- Connects a panel's bus to the fixed contact inside a breaker pole and holds the breaker's line end. 40 A continuous, 10 kA faults.
- Datum: the screw's centre on the bus face; x forwards, y towards the load end.
- Bus: flat, tapped No. 10-32 (4.83 mm). The next pole's strap is 25.4 mm away; bare metal must stay 9.5 mm apart.
- Case: its rear face is at x 13.4. Inside, a moulded rib 2.4 mm thick is centred on y 11.0, with its front end near x 27.
- Contact tablet: 5.4 mm wide, 4 mm long, 1 mm thick; its face is at (23.8, 14.95) and looks towards +y.
- A sliding screw retainer rests on the strap's line side, at y 8.1.
- Tightening the screw must not pull the strap out of the case.
- 600,000 a year.

The strap has to reach a contact 23.8 mm forwards of the bus face and 14.95 mm from the screw's centre towards the load end, and take the screw's pull. I use copper ETP, 12.4 × 1.6 mm: 19.8 mm², 2 A/mm² at 40 A. The width leaves 25.4 − 12.4 = 13.0 mm to the next pole, above the 9.5 mm asked.

A foot, 15 mm long over its bend, lies on the bus, with a 5.4 mm clearance hole. The strap then runs forwards into the case and turns back round the moulded rib. That return does two things: it brings the contact to its height, and it hooks the strap on the rib, so a pull at the foot cannot draw it out.

The foot's bend has a 1.6 mm inside radius and the return 1.3 mm, which copper takes without cracking.

A progressive die pierces, parts and bends it. It is tinned for the bus joint, but bare where the contact is brazed.

The model, in build123d:

```python
"""Line strap, drawn in the breaker's side view: X runs backwards, Y away from the load end, Z across.

The brief's datum, the screw's centre on the bus face, is at (70.4, 84.2, 0) here; its x is 70.4 - X and its y is 84.2 - Y.
"""

from math import cos, radians, sin
from build123d import *

def turned(point, angle, about=(0, 0)):
    """A point given from a pivot, after turning about that pivot."""
    c, s = cos(radians(angle)), sin(radians(angle))
    return (about[0] + c * point[0] - s * point[1], about[1] + s * point[0] + c * point[1])


HUB_AT = (8.5, 60.5)
SWING = 19
LEG_L = 12.5
LEG_ANGLE = 3
CONTACT_T = 1
CONTACT_AT = (25.4, 12.2)
WIPE = 0.7
FIXED_AT = turned((LEG_L, 0), LEG_ANGLE - SWING, (HUB_AT[0] + CONTACT_AT[0] + WIPE, HUB_AT[1] + CONTACT_AT[1]))
STRAP_T = 1.6
STRAP_W = 12.4
FOOT_R = 1.6
FOOT_X, FOOT_TOP, STRAP_Y, SCREW_Y, FOOT_HOLE = 68.8, 89.5, 74.5, 84.2, 5.4
TONGUE_Y = FIXED_AT[1] + CONTACT_T + STRAP_T / 2
LOOP_X, LOOP_R = 42.4, (STRAP_Y - STRAP_T / 2 - TONGUE_Y) / 2  # the strap turns back round a rib
LINE_PATH = [(FOOT_X + STRAP_T / 2, FOOT_TOP), (FOOT_X + STRAP_T / 2, STRAP_Y + STRAP_T / 2, FOOT_R),
             (LOOP_X, STRAP_Y + STRAP_T / 2, LOOP_R), (LOOP_X, TONGUE_Y, LOOP_R), (49.4, TONGUE_Y)]


def band(path, thickness, play=0):
    """The section of a strip bent along a path, whose corners give their inside radius."""
    with BuildLine() as line:
        FilletPolyline(*[p[:2] for p in path], radius=[p[2] + thickness / 2 for p in path[1:-1]])
    with BuildSketch() as sketch:
        trace(line.line, thickness + 2 * play)
    return sketch.face()


with BuildPart() as strap:
    extrude(band(LINE_PATH, STRAP_T), STRAP_W / 2, both=True)
    with Locations(Plane((FOOT_X, SCREW_Y, 0), z_dir=(1, 0, 0))):
        Cylinder(FOOT_HOLE / 2, 4 * STRAP_T, mode=Mode.SUBTRACT)

result = strap.part
```
